- Lifts a satellite antenna from a drone's electronics deck to the top of its cover, 22.5 mm higher. The cover must lift straight off over antenna and mast.
- Antenna: 25 mm across, with an O-ring in its base, on a 1/4-36 stud 11.4 mm long. Its nut is 8 mm across flats and 2.4 mm high, and a coax plug goes on the stud's end.
- Cover: a 27.5 mm hole with a rubber lip that wipes a 25 mm round.
- Deck: two M3 threads, 16.5 mm to each side of the axis, screwed from above.
- The 1.8 mm coax leaves sideways just above the deck.
- The antenna weighs 18 g and sees 3 g and vibration. Spray reaches the top.
- 40 a year.

The cover's rubber lip settles the outside: the mast is a 25 mm round like the antenna, so the lip wipes both and the cover slides off over them. It is a hollow cup turned upside down, with 2 mm walls and a 2 mm top with a 6.5 mm hole for the stud. The antenna's O-ring presses on the top round this hole and keeps the spray out.

The cup is open below. Nut and coax plug go on from there before the mast is screwed down, and the 21 mm inside leaves room for a socket on the 8 mm nut. With the top clamped between antenna and nut, 9.4 mm of stud stands inside, and about 11 mm stays free under it. That is too short for a straight plug and the coax's bend, so the plug must be a right-angled one that reaches no more than 11 mm below the stud. A window 10 mm wide and 9 mm high at the foot lets its arm and the coax out.

Two ears, 3.5 mm thick, carry the M3 holes. They stay under the cover, so they may be wider than its hole. Printed in PA12 the mast needs no tool, doesn't shadow the antenna as metal might, and carries 18 g with ease.

The model, in CadQuery:

```python
"""Antenna mast. Open below, where the antenna's nut and its plug go in before the mast is screwed to the deck."""

import cadquery as cq

M3_CLEAR = 3.4
ARM_Z = 326
HUB_UP = 16
PLATE_T = 2.5
UPPER_Z = ARM_Z + HUB_UP
UPPER_TOP = UPPER_Z + PLATE_T
DOME_ROWS = [(341, 1), (355, 0.98), (375, 0.953), (400, 0.917), (430, 0.867), (445, 0.83), (456, 0.79), (466, 0.735), (474, 0.65), (478.5, 0.54), (480.5, 0.41), (481, 0.3)]  # height, share of the rim
DOME_TOP = DOME_ROWS[-1][0]
ANTENNA_D = 25
STUD_HOLE = 6.5
MAST_WALL, MAST_EAR_Y, MAST_EAR_T, MAST_WINDOW = 2, 16.5, 3.5, (10, 9)  # the antennas stand on the deck and the dome lifts off over them
SPACER_H = 2
TRAY_T = 1.52
DECK_POST_L = 108
DECK_T = 2.5
TRAY_Z = UPPER_TOP + SPACER_H
TRAY_FACE = TRAY_Z + TRAY_T
DECK_Z = TRAY_FACE + DECK_POST_L
DECK_TOP = DECK_Z + DECK_T
MAST_H = DOME_TOP - DECK_TOP

r = ANTENNA_D / 2
mast = (
    cq.Workplane("XY")
    .circle(r)
    .extrude(MAST_H)
    .union(cq.Workplane("XY").slot2D(2 * MAST_EAR_Y + 8, 8, 90).extrude(MAST_EAR_T))
    .cut(cq.Workplane("XY").circle(r - MAST_WALL).extrude(MAST_H - MAST_WALL))
    .cut(cq.Workplane("XY").box(ANTENNA_D, *MAST_WINDOW, centered=(False, True, False)))
    .faces("<Z")
    .workplane(origin=(0, 0, 0))
    .hole(STUD_HOLE)
    .faces("<Z")
    .workplane(origin=(0, 0, 0))
    .pushPoints([(0, -MAST_EAR_Y), (0, MAST_EAR_Y)])
    .hole(M3_CLEAR)
)

result = mast
```
